The end of a truck pump's relief valve is closed by a cap that also holds the setting screw. The valve body has an M30 x 1.5 thread, 11 mm deep from its end face, with a 28.4 bore beyond. In that bore sits a spring guide, 28.2 across, whose back lies 11.75 in from the face at the normal setting; the cap must stop it after 1.75 of outward travel. The screw is M12 x 35 with a thin locknut, and passes on up to 2,100 N from the valve. The cap sits out in road salt, and a fitter needs to grip it with a spanner. Make 3,000 a year.

The load is small for these threads, so the cap is turned from hexagon bar in free-cutting steel and zinc-plated.

The shank reaches 10 into the body. That leaves 1.75 to the guide's back, so the shank's end is the stop for the lowest setting. Under the hexagon the thread is relieved to 27.7 over 3, so the shoulder can seat flat on the body's end; the stop's position depends on that.

The hexagon is 36 across flats, which gives a shoulder wider than the M30 thread, and 12 high. Its outer face is the seat for the locknut. The M12 thread runs through the whole cap, 22 long, nearly two diameters, so 2,100 N hardly loads it and the screw stands straight. The shank's end is chamfered by 1 to start the thread.

The part in build123d (millimetres):

```python
"""Relief cap. Z = 0 is its shoulder."""

from math import radians, tan
from build123d import *

PLUG_M = 30
PLUG_THREAD = 11
PLUG_AF = 36
PLUG_L = 12
ADJUSTER_M = 12
PLUG_NECK = 27.7
PLUG_NECK_L = 3


def rod(d, start, end, places=((0, 0),), mode=Mode.ADD):
    with Locations(*[(x, y, (start + end) / 2) for x, y in places]):
        Cylinder(d / 2, abs(end - start), mode=mode)


def bore(d, start, end, places=((0, 0),)):
    rod(d, start, end, places, Mode.SUBTRACT)


def groove(root_d, start, width):
    add(Pos(0, 0, start) * (Solid.make_cylinder(root_d, width) - Solid.make_cylinder(root_d / 2, width)), mode=Mode.SUBTRACT)


def half_section(*points):
    """The section of a turned piece from its points (diameter, z)."""
    return Face(Wire.make_polygon([(d / 2, 0, z) for d, z in points]))


def hexagon_chamfer(af, z, way):
    """The points (diameter, z) of the 30 degree chamfer on a hexagon's end."""
    return [(af - 1, z), (af * 1.2, z + way * (af * 0.1 + 0.5) * tan(radians(30)))]


def hexagon(af, start, end):
    with BuildPart() as bar:
        with BuildSketch(Plane.XY.offset(start)):
            RegularPolygon(af / 2, 6, major_radius=False)
        extrude(amount=end - start)
        revolve(half_section((0, start), *hexagon_chamfer(af, start, 1), *hexagon_chamfer(af, end, -1)[::-1], (0, end)), Axis.Z, mode=Mode.INTERSECT)
    return bar.part


def rims(part, *circles):
    """The round edges of a turned piece that lie at (diameter, z)."""
    return [e for e in part.edges().filter_by(GeomType.CIRCLE) if any(abs(2 * e.radius - d) + abs(e.arc_center.Z - z) < 1e-3 for d, z in circles)]


with BuildPart() as cap:
    add(hexagon(PLUG_AF, 0, PLUG_L))
    rod(PLUG_M, 1 - PLUG_THREAD, 0)
    chamfer(rims(cap, (PLUG_M, 1 - PLUG_THREAD)), 1)
    groove(PLUG_NECK, -PLUG_NECK_L, PLUG_NECK_L)
    bore(ADJUSTER_M, -PLUG_THREAD, PLUG_L)

result = cap.part
```
